- Hold and tension one end of the toothed belt along which a robot's carriage drives itself.
- Datum: the flat top of the steel tube under the belt, and its centreline.
- Belt: 30 mm wide, 8 mm pitch, teeth down in a grooved comb plate that lies on the tube. The belt's back is 8.2 mm above the tube, its cords 6.7 mm.
- Pull: up to 1,800 N. Allow 200 N for each gripped tooth.
- A fixed block beyond the belt's end has two bores for M8 tension screws, 29 mm apart and 15.7 mm above the tube.
- The position along the tube must adjust by 14 mm, then be locked.
- Room: 39 mm either side of the centreline. The carriage passes 35 mm above the tube.
- 60 a year.

Nine teeth would just hold 1,800 N. I make the plate 96 mm long, so it grips twelve and holds 2,400 N.

It is a 65 x 15 mm steel bar that presses the belt's back down. Two M5 screws at the sides of the belt close it onto the comb. Two M8 threads, 22 mm deep, go into the end at mid-thickness, in line with the block's bores.

Those screws pull 9 mm above the cords, so the full load makes a couple of 1,800 x 0.009 = 16 N m that lifts the end where the belt runs in. Two more M5 screws hold that end down to the tube once the belt is tight. They pass through slots that allow the 14 mm of travel.

All heads are sunk 6.5 mm. The top is then 23.2 mm above the tube, and the carriage clears it.

Sawn flat bar of S235 needs only drilling, slotting and tapping.

The part in build123d (millimetres):

```python
"""Near clamp."""

from build123d import *

PITCH = {3: 0.5, 4: 0.7, 5: 0.8, 6: 1, 8: 1.25, 10: 1.5, 12: 1.75}  # ISO 261, coarse
TAP_DRILL = {3: 2.5, 4: 3.3, 5: 4.2, 6: 5, 8: 6.8, 10: 8.5, 12: 10.2}
CLEAR = {3: 3.4, 4: 4.5, 5: 5.5, 6: 6.6, 8: 9, 10: 11, 12: 13.5}  # ISO 273, medium
COUNTERBORE = {5: (10, 6.5), 6: (11, 6.5), 8: (14, 8.5)}
BELT_BACK = 1.5
BELT_LAND = 0.7
COMB_T, CLAMP_T = 6, 15
BELT_HEIGHT = COMB_T + BELT_LAND + BELT_BACK  # a belt's back above the face that its comb lies on


def clamp_holes(*places):
    return [(x, y) for x in places for y in (-23, 23)]


LONG_CLAMP = dict(l=72, w=65, holes=clamp_holes(4), slots=clamp_holes(-20), screw=5, sunk=6.5, nose=0, pull=8, pull_y=14.5, pull_z=BELT_HEIGHT + CLAMP_T / 2, pull_deep=22)
NEAR_CLAMP = LONG_CLAMP | dict(l=96, holes=clamp_holes(14), slots=clamp_holes(-32))
CLAMP_TRAVEL = 14  # once it is drawn up, a clamp is screwed down through two slots near the end where the belt runs in
X = Vector(1, 0, 0)
Y = Vector(0, 1, 0)
HERE, FLIP = Location(), Rot(180, 0, 0)
UNDER = (Align.CENTER, Align.CENTER, Align.MAX)
CENTRE, SIDES = [(0, 0)], (-1, 1)


def frame(origin, x_dir, z_dir):
    return Location(Plane(origin, x_dir, z_dir))


def at(places, points=CENTRE, z=0, within=HERE, flip=False):
    """A pattern of points, at height z on each of the places, as seen from the piece that stands at within."""
    places = [places] if isinstance(places, Location) else places
    return [within.inverse() * place * Pos(x, y, z) * (FLIP if flip else HERE) for place in places for x, y in points]


def slab(x0, x1, y0, y1, z0, z1, mode=Mode.ADD):
    with Locations(((x0 + x1) / 2, (y0 + y1) / 2, (z0 + z1) / 2)):
        Box(x1 - x0, y1 - y0, z1 - z0, mode=mode)


def drill(places, diameter, depth):
    with Locations(*places):
        Cylinder(diameter / 2, depth, align=UNDER, mode=Mode.SUBTRACT)


def tap(places, size, depth):
    """Blind threads, drilled three pitches deeper."""
    drill(places, size, depth)
    drill(places, TAP_DRILL[size], depth + 3 * PITCH[size])


def counterbore(places, size, depth, sunk=None):
    drill(places, CLEAR[size], depth)
    drill(places, COUNTERBORE[size][0], sunk or COUNTERBORE[size][1])


def slot(length, width, place):
    with BuildSketch(place) as sketch:
        SlotOverall(length, width)
    return sketch.sketch


def clamp_slots(clamp, width, z=0):
    return [slot(CLAMP_TRAVEL + width, width, place).face() for place in at(HERE, clamp["slots"], z)]


def pull_holes(clamp, x):
    return at(frame((x, 0, clamp["pull_z"]), Y, X), [(side * clamp["pull_y"], 0) for side in SIDES])


clamp = NEAR_CLAMP

half, side, top = clamp["l"] / 2, clamp["w"] / 2, BELT_HEIGHT + CLAMP_T
with BuildPart() as part:
    slab(-half, half, -side, side, BELT_HEIGHT, top)
    if clamp["nose"]:
        slab(half, half + clamp["nose"], -side, side, 0, top)
    counterbore(at(HERE, clamp["holes"], top), clamp["screw"], CLAMP_T, clamp["sunk"])
    if clamp["slots"]:
        extrude(clamp_slots(clamp, CLEAR[clamp["screw"]], top), -CLAMP_T, mode=Mode.SUBTRACT)
        extrude(clamp_slots(clamp, COUNTERBORE[clamp["screw"]][0], top), -clamp["sunk"], mode=Mode.SUBTRACT)
    if clamp["pull"]:
        tap(pull_holes(clamp, half + clamp["nose"]), clamp["pull"], clamp["pull_deep"])

result = part.part
```
